The front bearing of each rotor in a Roots vacuum pump decides how close the lobes run to the chamber walls, where the smallest gap is 0.06 mm, and this ring is the stop for that bearing's outer ring. It lies between the outer ring of a 6204, whose face nominally sits 0.08 mm inside the end plate's 47 mm bore, and the floor of a retainer's recess, 47.4 mm in diameter and 2.2 mm deep, with a 39 mm opening. Springs press the bearing against it with 725 N; a fitter must be able to shift the rotor in steps of 0.01 mm over a range of 0.35 mm by lifting the retainer alone, and two rotors a pump make 3,000 rings a year, besides the spare grades. Whenever the ring is chosen or changed, the driven rotor's 74 mm oil thrower and the drive rotor's 40 mm magnet sleeve must be off, because the retainer, 66 mm across with its 39 mm opening, passes neither.

Any change in this ring's thickness moves the rotor by the same amount, so one plain ring in graded thicknesses does the whole adjustment. The nominal grade fills the room between bearing and retainer: 2.2 + 0.08 = 2.28 mm. Grades from 2.10 to 2.45 mm in steps of 0.01 cover the range asked for.

The ring is turned from C45 tube. Both faces are then ground parallel, since an error in them would use up part of a 0.06 mm gap.

Its outside diameter is 46.8 mm, because it reaches slightly into the end plate's 47 mm bore and must not jam there. The 41 mm bore leaves a face 2.9 mm wide, fully backed by the retainer's floor. Its area is π/4 × (46.8² − 41²) = 400 mm², so the springs press it on the retainer with only 725 / 400 = 1.8 N/mm². On the other face the bearing's 1 mm corner radius ends the contact at 45 mm: π/4 × (45² − 41²) = 270 mm², and 725 / 270 = 2.7 N/mm², which is still little for C45.

The part in CadQuery (millimetres):

```python
"""Setting ring. Both wave springs hold a front bearing's outer ring against it, so its thickness sets the rotor's face gaps, whatever the bearing's width and play.
It is chosen with the preload on, and changed by lifting the retainer alone, as long as oil thrower and motor magnet are off."""

import cadquery as cq

BEARING_OD = 47
BEARING_SHIFT = 0.08  # under the 225 N preload each outer ring stands so much nearer the stator than its inner ring
RETAINER_RECESS = 2.2
SETTING_T, SETTING_D, SETTING_BORE = RETAINER_RECESS + BEARING_SHIFT, BEARING_OD - 0.2, 41  # graded 2.10 to 2.45 in steps of 0.01
outside = SETTING_D
bore = SETTING_BORE
high = SETTING_T

result = cq.Workplane("XY").circle(outside / 2).circle(bore / 2).extrude(high)
```
